- Guides the foot of a camera mast's inner tube inside a welded steel column, over 350 mm of travel at 20 mm/s.
- Datum: the column's axis; x is across, y runs to the rear.
- Column inside: 130 mm in x, 148 mm in y, corner radius 3 mm. Welding may draw it in by 1 mm.
- Tube: 100 mm square, corners 6 mm. It has M6 holes in both x faces, at y ±30, 10 mm above its end.
- A screw in the front wall, at x = 45, projects 5 mm inward; the slider passes it.
- Side force: about 60 N with the mast up on a 30° slope.
- Temperature swing 70 K. The camera must not rattle.
- One per robot, 60 a year.

Acetal slides on steel with little grease, but it grows: 146 mm × 0.11 × 10⁻³ × 70 K is 1.1 mm, about 1.0 more than the steel. Add 1 mm of weld shrinkage and the slider needs 2 mm of room each way. It is therefore 128 × 146 mm.

Left loose, that play would shake the picture. Two M8 holes in each of two adjoining faces take bought spring plungers, which hold the slider against the opposite walls. Their bodies are 22 mm long, and their pins give 10 to 38 N over a stroke of 3 mm. The bodies must sit flush, or they take up the room that the slider needs. With 2 mm to the wall a pin is then pressed in by 1 mm and gives 19 N, so a pair holds 39 N; the full 60 N presses its pins in by 1.1 mm more, which leaves 0.9 mm of stroke.

At the rear pair the frame is only 21.5 mm thick. Kept out of the bore, those bodies would stand 0.5 mm out and leave 1.5 mm of the 2 mm; in a column drawn in by 1 mm the slider would then jam after some 35 K of heat. Their threads therefore run through into the bore, so that the bodies can sit flush, with their inner ends all but touching the tube. As drawn, the tube does not allow this yet: it has 0.5 mm of play and would meet them. Before the mast is built, it needs a 10 mm hole behind each rear plunger, in its rear face at x ±25, 10 mm above its end; its designer is asked for them. Such a hole clears the 8 mm body wherever the tube lies in its play.

The frame is milled from 20 mm plate, as 60 a year pays for no mould. Its bore is 101 mm, 0.5 mm clear of the tube on each side. Four M6 threads, two from each side, take set screws into the tube's holes. Outer corners of 8 mm clear the column's bends. A round notch 6 mm deep passes the projecting screw.

The part in FreeCAD (millimetres):

```python
"""Mast slider."""

import FreeCAD as App
import Part
from FreeCAD import Vector

X, Y = Vector(1, 0, 0), Vector(0, 1, 0)
COLUMN = (136, 154)
COLUMN_T = 3
TUBE = 100
TUBE_R = 6
GUIDE_T, GUIDE_PLAY, TUBE_PLAY, GUIDE_SCREW_Y = 20, 2, 1, 30  # the play takes 1 mm of weld shrinkage and 70 K of heat
GUIDE = [side - 2 * COLUMN_T - GUIDE_PLAY for side in COLUMN]
GUIDE_AT, PLUNGER_L = (GUIDE_PLAY / 2 - 0.04, 0.04 - GUIDE_PLAY / 2), 22  # four plungers keep the slider on two walls of the column
COLUMN_PLUGS = ((45, 796), (0, 1197))  # screws close the oil holes in its front and its left side


def block(width, height, radius, about=(0, 0)):
    """Block of the guide's thickness with rounded upright edges."""
    box = Part.makeBox(width, height, GUIDE_T, Vector(about[0] - width / 2, about[1] - height / 2, 0))
    return box.makeFillet(radius, [e for e in box.Edges if e.BoundBox.ZLength > GUIDE_T / 2])


def guide_holes(z, d):
    return [Part.makeCylinder(d / 2, COLUMN[0], Vector(-COLUMN[0] / 2, y, z), X) for y in (GUIDE_SCREW_Y, -GUIDE_SCREW_Y)]


def guide_frame():
    frame = block(*GUIDE, 8, about=GUIDE_AT)
    return frame.cut(block(TUBE + TUBE_PLAY, TUBE + TUBE_PLAY, TUBE_R))


def plunger_seats():
    """Centres of the seats on the outer walls, each with the way it faces."""
    x, y = GUIDE_AT[0] - GUIDE[0] / 2, GUIDE_AT[1] + GUIDE[1] / 2
    return [*[(Vector(x, v, GUIDE_T / 2), X * -1) for v in (-59, 59)], *[(Vector(u, y, GUIDE_T / 2), Y) for u in (-25, 25)]]


slider = guide_frame()
for hole in guide_holes(GUIDE_T / 2, 6):
    slider = slider.cut(hole)
slider = slider.cut(Part.makeCylinder(20 / 2, GUIDE_T, Vector(COLUMN_PLUGS[0][0], -COLUMN[1] / 2 - 1, 0)))  # passes the lower oil screw
for seat, facing in plunger_seats():
    slider = slider.cut(Part.makeCylinder(8 / 2, PLUNGER_L + 5, seat, facing * -1))  # the rear pair runs through into the bore, where the tube needs holes to clear the bodies

result = slider
Part.show(result)
```
